- What it does: closes a window in the neck of a robot's elbow casting, beside the forearm reducer.
- Datum: crossing of the elbow axis (y) and the forearm axis (z, negative toward the wrist), mm.
- The neck has radius 70 and ends at z -118. Its side toward +y is cut flat at y 45.8.
- Two M4 tapped posts on the flat: x ±46, z -94, faces at y 47.
- Above the window is the elbow barrel, radius 92.8, on the elbow axis.
- Below, a fixed collar begins at z -118.4.
- The reducer inside reaches y 45. Below z -101.5, a spool that turns with the forearm reaches y 46.
- As the elbow turns, this side sweeps past the upper arm, whose face is at y 97. Round the elbow axis the arm has a barrel of radius 91 that stands out to y 86.5.
- Carries nothing; dry indoor air.
- 400 off per year.

The space is a crescent: only about 26 mm high in the middle, under the barrel, and taller at the sides. The two posts stand in those taller ends.

I mould a small hollow bulge in PC-ABS V0. Its walls are 2.5 mm at the foot and the crown, up to 3.5 on the slopes between, and 1.8 round the screw pockets. Its top edge follows the barrel with 0.8 to 1.6 mm of gap, and its lower edge stops 1.1 mm above the collar. Its foot, at y 47, clears the turning spool by 1 mm. It rises to y 83, so at every elbow angle 14 mm remain to the upper arm's face and about 4 to the end of its barrel. The sides slope in from about 55 mm off centre at the foot to 30 at the crown, which also lets the part leave the mould.

The posts at x ±46 are close to those sides, so the 12 mm screw pockets break out through them. Two M4 screws are enough for a part that carries nothing.

CAD program (FreeCAD, mm):

```python
"""Elbow cover."""

import math

import FreeCAD as App
import Part
from FreeCAD import Vector

COVER_WALL = 2.5
DRAFT = 1.2  # unmachined faces lean from the parting
LEAN = math.tan(math.radians(DRAFT))
COVER_CLEAR = 4.8
ARM_R = 92.5
NECK_END = -118
NECK_FLAT = 47


def rounded(corners):
    """Each of the corners (a, b) or (a, b, radius) of a loop as its point, or as three points of its arc."""
    runs = []
    for before, here, after in zip([corners[-1], *corners], corners, [*corners[1:], corners[0]]):
        p, r = Vector(here[0], here[1], 0), here[2] if len(here) > 2 else 0
        u = (Vector(before[0], before[1], 0) - p).normalize()
        v = (Vector(after[0], after[1], 0) - p).normalize()
        half = math.acos(u.dot(v)) / 2
        runs.append([p + u * (r / math.tan(half)), p + (u + v).normalize() * (r / math.sin(half) - r), p + v * (r / math.tan(half))] if r else [p])
    return runs


def outline(corners, place):
    """A closed wire through corners; place(a, b) gives each point in space."""
    runs = [[place(q.x, q.y) for q in run] for run in rounded(corners)]
    edges = []
    for run, following in zip(runs, [*runs[1:], runs[0]]):
        if len(run) == 3:
            edges.append(Part.Arc(*run).toShape())
        if (run[-1] - following[0]).Length > 1e-5:
            edges.append(Part.LineSegment(run[-1], following[0]).toShape())
    return Part.Wire(edges)


def on(plane, z=0):
    return lambda a, b: plane.multVec(Vector(a, b, z))


def oblong(a0, a1, b0, b1, r=0):
    return [(a0, b0, r), (a1, b0, r), (a1, b1, r), (a0, b1, r)]


def taper(*levels):
    """A ruled solid through outlines (level, corners)."""
    return Part.makeLoft([outline(corners, lambda a, b: Vector(a, level, b)) for level, corners in levels], True, True)


POCKET_D, POCKET_DEEP, BOSS_WALL = 12, 110, 1.8


def pocket(place, d, z0):
    """A drafted pocket from height z0 upward, open toward the spot's x."""
    grow = POCKET_DEEP * LEAN

    def slot(r):
        return [(-r, -r, r), (40, -r), (40, r), (-r, r, r)]

    return Part.makeLoft([outline(slot(d / 2), on(place, z0)), outline(slot(d / 2 + grow), on(place, z0 + POCKET_DEEP))], True, True)


# x points outward, z along +Y
BULGE_SPOTS = [
    App.Placement(Vector(s * 46, NECK_FLAT, -94), App.Rotation(Vector(s, 0, 0), Vector(0, 0, -s), Vector(0, 1, 0), "ZXY"))
    for s in (1, -1)
]


def shape(i):
    return taper(*((y, oblong(i - half, half - i, low + i, -40, r - i)) for y, half, low, r in (
        (NECK_FLAT - 3, 55, NECK_END + 0.5, 8),
        (66 - i / 2, 51, NECK_END + 2, 10),
        (83 - i, 30, NECK_END + 13, 12),
    )))


def cover_outside():
    skin = shape(0)
    for s in BULGE_SPOTS:
        skin = skin.cut(pocket(s, POCKET_D, COVER_WALL))
    for s in BULGE_SPOTS:
        skin = skin.cut(Part.makeCylinder(COVER_CLEAR / 2, COVER_WALL + 1, s.Base, Vector(0, 1, 0)))
    return skin


def cover_inside():
    room = shape(COVER_WALL)
    for s in BULGE_SPOTS:
        room = room.cut(pocket(s, POCKET_D + 2 * BOSS_WALL, 0))
    return room


region = Part.makeBox(240, 140 - NECK_FLAT, 180, Vector(-120, NECK_FLAT, -180))
region = region.cut(Part.makeCone(ARM_R + 2, ARM_R - 0.25, 150 - NECK_FLAT, Vector(0, NECK_FLAT - 5, 0), Vector(0, 1, 0)))

result = cover_outside().cut(cover_inside()).common(region)
Part.show(result)
```
